A laser welding head has a protective glass between the fibre's end and the lenses. It must come out at the front by hand, for cleaning. You design the carrier that slides in with it.

Datum: the beam's axis on the floor of the slot.
- Slot: 28 mm wide and 18 mm high, closed above by a flat block; it ends 14 mm behind the axis. At 17 mm in front it opens to the head's face, which is 52 mm wide and lies at 24 mm. The slot's corners are rounded, by 6 mm at the back and by 3.2 mm where it opens; the head's front corners are bevelled by 5 mm. The front edges of floor and roof have 1 mm chamfers, which let sealing rings in. For the beam, the floor has a 20 mm hole and the block above a 16 mm one.
- Glass: 24 mm across, 2 mm thick, sealed on top by a rubber ring of 2.4 mm cord, 24.4 mm outside.
- Fibre end 50 mm above the datum; the beam widens by 0.1 mm in radius per mm.
- A 4.5 mm hole for a locking screw enters from the left side, 11 mm in front of the axis and 7 mm up.

Dust must not pass above or below. 300 heads a year.

Dust sealing sets the heights. The glass lies in a 24.2 mm recess with its top 2 mm below the slot's roof, so the 2.4 mm ring is squeezed by 0.4 mm. Being slightly larger than the recess, the ring also grips it and keeps the glass in when the drawer is carried. A groove underneath holds a second ring against the slot's floor.

The body is 27.8 mm wide and 17.9 mm high, 0.1 mm clear on each side and above, so it slides without rattling. At the floor the beam is 10 mm wide; the 18 mm aperture passes it with room for misalignment.

A front plate 52 mm wide fills the opening flush with the head. Its sides alone give the fingers too little hold to pull the drawer out against its two squeezed rings: the 5 mm bevels leave only 1.4 mm of flat at each side. So it has an M4 thread in the middle of its front, 9 mm above the slot's floor and 7 mm deep; the locking screw, a thumb screw 18 mm long, comes out of the side and serves there as a handle, with its head 11 mm off the plate. An M4 thread in the side, 7 mm deep, takes the locking screw and stops short of the aperture.

It is milled from 6061-T6: at 300 a year no mould pays, and metal withstands stray laser light. Only the outside is painted, so the sliding fit stays bare.

The part in build123d (millimetres):

```python
"""Upper drawer. The beam's axis is x = y = 0, the slot's floor lies at z = 46, and the front looks to +x."""

import cmath
from math import radians, sin, tan
from typing import NamedTuple
from build123d import *

PITCH = {2.5: 0.45, 3: 0.5, 4: 0.7, 5: 0.8, 6: 1, 8: 1.25, 10: 1.5, 12: 1.75, 16: 2, 20: 2.5}  # ISO 261
TAP_DRILL = {2.5: 2.05, 3: 2.5, 4: 3.3, 5: 4.2, 6: 5, 8: 6.8, 10: 8.5, 12: 10.2, 16: 14, 20: 17.5}
CLEARANCE = {2.5: 2.9, 3: 3.4, 4: 4.5, 5: 5.5, 6: 6.6, 8: 9, 10: 11, 12: 13.5, 16: 18}  # ISO 273 medium, but for M16, which has 17.5 there
COUNTERBORE = {3: 6.5, 4: 8, 5: 10, 6: 11, 8: 15, 10: 18, 12: 20, 16: 32}
SUNK_HEAD = 2.24  # ISO 10642, times the thread
GROOVE_WIDTH = 2
GROOVE_DEPTH = 1.15
CENTRE = (0, 0)


class Holes(NamedTuple):
    """Like holes that enter a face at one level."""
    face: str
    level: float
    at: list
    d: float
    depth: float
    thread: float = 0
    thread_depth: float = 0
    sunk: float = 0
    sunk_d: float = 0
    cone: float = 0
    blind: bool = False
    reamed: bool = False
    pitch: float = 0
    point: float = 140


class Seat(NamedTuple):
    """A stepped bore: (diameter, level of its floor) for each step from the mouth on; those that fit add a lead-in chamfer, as a negative number."""
    face: str
    level: float
    at: tuple
    steps: list


class Flat(NamedTuple):
    """A milled face or pocket: its outline is cleared from top down to level."""
    face: str
    level: float
    top: float
    outline: list


class Groove(NamedTuple):
    """A groove in a face, for an O-ring of that bore."""
    face: str
    level: float
    at: tuple
    bore: float


class Block(NamedTuple):
    """A piece that is milled from the block."""
    outline: list
    bottom: float
    top: float
    seats: list
    holes: list
    flats: list = ()
    grooves: list = ()
    lead_ins: list = ()


class LeadIn(NamedTuple):
    """A chamfer on the edge of a Z face that lies at x and runs along y."""
    face: str
    level: float
    x: float
    size: float = 1


def tapped(face, level, at, m, depth, through=False, **more):
    return Holes(face, level, at, TAP_DRILL[m], depth + (0 if through else 3 * PITCH[m]), m, depth, blind=not through, pitch=PITCH[m], **more)


def clear(face, level, at, m, depth, sunk=0, sunk_d=0, countersunk=False):
    return Holes(face, level, at, CLEARANCE[m], depth, sunk=sunk, sunk_d=sunk and (sunk_d or COUNTERBORE[m]), cone=countersunk * (SUNK_HEAD * m + 0.04))


def pinned(face, level, at, d, depth):
    return Holes(face, level, at, d, depth, blind=True, reamed=True)


def mating(holes):
    """The same holes in the piece that lies against this face."""
    return holes._replace(face="-+"[sign(holes.face) < 0] + holes.face[1])


def grid(us, vs):
    return [(u, v) for u in us for v in vs]


def rect(u0, u1, v0, v1, r=0):
    return [(u0, v0, r), (u1, v0, r), (u1, v1, r), (u0, v1, r)]


def point(face, level, u=0, v=0):
    return {"X": (level, u, v), "Y": (u, level, v), "Z": (u, v, level)}[face[-1]]


def sign(face):
    return -1 if face[0] == "-" else 1


def on(face, level, at=CENTRE):
    """The place of a piece that stands on a face."""
    return Plane(point(face, level, *at), point(face, 0, 1, 0), point(face, sign(face))).location


def chamfered(half_x, half_y, c=5):
    return rect(-half_x, half_x, -half_y, half_y, -c)


WINDOW_END = -158
FOCUS_END = -130
COLLIMATOR_END = -48
UPPER_END = 22
FIBRE_END = 64
UPPER_BOLTS = [(0, -20), (0, 20), (-18.5, 0)]
DRAWER_HEIGHT, DRAWER_FRONT, DRAWER_HALF, DRAWER_LOCK = 18, 7, 14, 13
GLASS_D = 24
GLASS_T = 2
UPPER_PINS, FOCUS_PINS, LOWER_PINS = grid((-11,), (-20, 20)), [(-26.5, 12), (26.5, -12)], [(12, -18.5), (-12, 18.5)]
BLOCK_DOWELS = {level: pinned("+Z", level, at, 3, 5) for level, at in
                ((FIBRE_END, UPPER_PINS), (UPPER_END, UPPER_PINS), (COLLIMATOR_END, FOCUS_PINS), (FOCUS_END, LOWER_PINS), (WINDOW_END, LOWER_PINS))}


def drawer_outline(half_x, half_y, play=0):
    front, side = half_x - DRAWER_FRONT + play, DRAWER_HALF - play
    return [(play - DRAWER_HALF, -side, 6), (front, -side, 3.2), (front, -half_y, 0.5), (half_x, -half_y, -5), (half_x, half_y, -5), (front, half_y, 0.5), (front, side, 3.2), (play - DRAWER_HALF, side, 6)]


def drawer_groove(top):
    """Its ring is stretched onto the inner wall, and so stays in while the drawer is out."""
    return Groove("-Z", top - DRAWER_HEIGHT, CENTRE, 22)


def drawer_slot(half_x, half_y, top):
    front = half_x - DRAWER_FRONT
    side = [(-DRAWER_HALF, -DRAWER_HALF, 6), (front, -DRAWER_HALF, 3.2), (front, -half_y - 7, 6), (half_x + 5, -half_y - 7, 6)]
    return Flat("+Z", top - DRAWER_HEIGHT, top, side + [(u, -v, r) for u, v, r in side[::-1]])


UPPER_SIZE = (24, 26)
UPPER_BLOCK = Block(chamfered(*UPPER_SIZE), UPPER_END, FIBRE_END, [],
                    [clear("+Z", FIBRE_END, UPPER_BOLTS, 4, 42), Holes("-Z", UPPER_END, [CENTRE], 20, 24), clear("-Y", -UPPER_SIZE[1], [(DRAWER_LOCK - 2, FIBRE_END - 11)], 4, 12),
                     BLOCK_DOWELS[FIBRE_END], mating(BLOCK_DOWELS[UPPER_END])],
                    [drawer_slot(*UPPER_SIZE, FIBRE_END)], lead_ins=[LeadIn("+Z", FIBRE_END - DRAWER_HEIGHT, UPPER_SIZE[0])])


def trace(outline):
    """The runs of an outline as complex points: (from, to) for a line, (from, to, middle, centre) for an arc."""
    spots, corners = [complex(*c[:2]) for c in outline], []
    for k, p in enumerate(spots):
        r = outline[k][2] if len(outline[k]) > 2 else 0
        a, b = ((q - p) / abs(q - p) for q in (spots[k - 1], spots[(k + 1) % len(spots)]))
        half = abs(cmath.phase(b / a)) / 2
        if r > 0:
            inward = (a + b) / abs(a + b)
            centre = p + inward * r / sin(half)
            corners.append((p + a * r / tan(half), p + b * r / tan(half), centre - inward * r, centre))
        else:
            corners.append((p - a * r, p - b * r))
    runs = [run for k, c in enumerate(corners) for run in (c, (c[1], corners[(k + 1) % len(corners)][0]))]
    return [run for run in runs if abs(run[1] - run[0]) > 1e-6]


def across(axis, level=0):
    return {"X": Plane.YZ.offset(level), "Y": Plane.XZ.offset(-level), "Z": Plane.XY.offset(level)}[axis[-1]]


def sketch(outline, plane=Plane.XY):
    spot = lambda p: plane.from_local_coords((p.real, p.imag, 0))
    return Face(Wire([Edge.make_three_point_arc(spot(r[0]), spot(r[2]), spot(r[1])) if len(r) > 2 else Edge.make_line(spot(r[0]), spot(r[1])) for r in trace(outline)]))


def pad(outline, axis, start, end, mode=Mode.ADD):
    """Extrudes an outline between two levels."""
    return extrude(sketch(outline, across(axis, start)), end - start, dir=point(axis, 1), mode=mode)


def turn(profile, axis="Z", at=CENTRE, mode=Mode.ADD):
    """Revolves a profile."""
    origin, radial, along = Vector(point(axis, 0, *at)), Vector(point(axis, 0, 1, 0)), Vector(point(axis, 1))
    return revolve(sketch(profile, Plane(origin, radial, radial.cross(along))), Axis(origin, along), mode=mode)


def drill(*groups, frame=Location()):
    for h in groups:
        r, past = h.d / 2, 0 if h.blind else 1
        wall = [(h.thread / 2, -h.thread_depth), (r, -h.thread_depth), (r, -h.depth)] if h.thread and h.depth > h.thread_depth else [(h.thread / 2 or r, -h.depth - past)]
        mouth = [(wall[0][0], 1)]
        if h.sunk:
            mouth = [(h.sunk_d / 2, 1), (h.sunk_d / 2, -h.sunk), (wall[0][0], -h.sunk)]
        if h.cone:
            mouth = [(h.cone / 2, 1), (h.cone / 2, 0), (r, r - h.cone / 2)]
        tip = (0, -h.depth - past - h.blind * r / tan(radians(h.point / 2)))
        cutter = Solid.revolve(sketch([(0, 1), *mouth, *wall, tip], Plane.XZ), 360, Axis.Z)
        add([cutter.moved(frame * on(h.face, h.level, at)) for at in h.at], mode=Mode.SUBTRACT)


def bore(*seats):
    for s in seats:
        level, out = s.level, sign(s.face)
        profile = [(0, level + out)]
        for d, floor, *lead in s.steps:
            c = -lead[0] if lead else 0
            profile += [(d / 2 + c, level + out)] * (level == s.level) + [(d / 2 + c, level)] * (level != s.level or c > 0) + [(d / 2, level - out * c)] * (c > 0) + [(d / 2, floor)]
            level = floor
        turn(profile + [(0, level)], s.face[-1], s.at, Mode.SUBTRACT)


def mill(*flats):
    for f in flats:
        pad(f.outline, f.face[-1], *sorted((f.level, f.top)), Mode.SUBTRACT)


def groove(*grooves):
    for g in grooves:
        turn(rect(g.bore / 2, g.bore / 2 + GROOVE_WIDTH, g.level - sign(g.face) * GROOVE_DEPTH, g.level + sign(g.face)), g.face[-1], g.at, Mode.SUBTRACT)


def drawer(size, block, aperture):
    """The drawer of that block: the cover glass lies in it under a sealing ring that grips the recess."""
    return Block(drawer_outline(*size, 0.1), block.top - DRAWER_HEIGHT, block.top - 0.1,
                 [Seat("+Z", block.top - 0.1, CENTRE, [(GLASS_D + 0.2, block.top - 2 - GLASS_T), (aperture, block.top - DRAWER_HEIGHT - 1)])],
                 [tapped("-Y", 0.1 - DRAWER_HALF, block.holes[2].at, 4, 7),
                  tapped("+X", size[0], [(0, block.top - DRAWER_HEIGHT / 2)], 4, 7)],  # takes the locking screw as a handle
                 grooves=[drawer_groove(block.top)])


UPPER_DRAWER = drawer(UPPER_SIZE, UPPER_BLOCK, 18)
b = UPPER_DRAWER

with BuildPart() as p:
    pad(b.outline, "Z", b.bottom, b.top)
    mill(*b.flats)
    bore(*b.seats)
    drill(*b.holes)
    groove(*b.grooves)
    for face, level, x, size in b.lead_ins:
        pad([(x - size, level), (x, level), (x, level - sign(face) * size)], "Y", -100, 100, Mode.SUBTRACT)

result = p.part
```
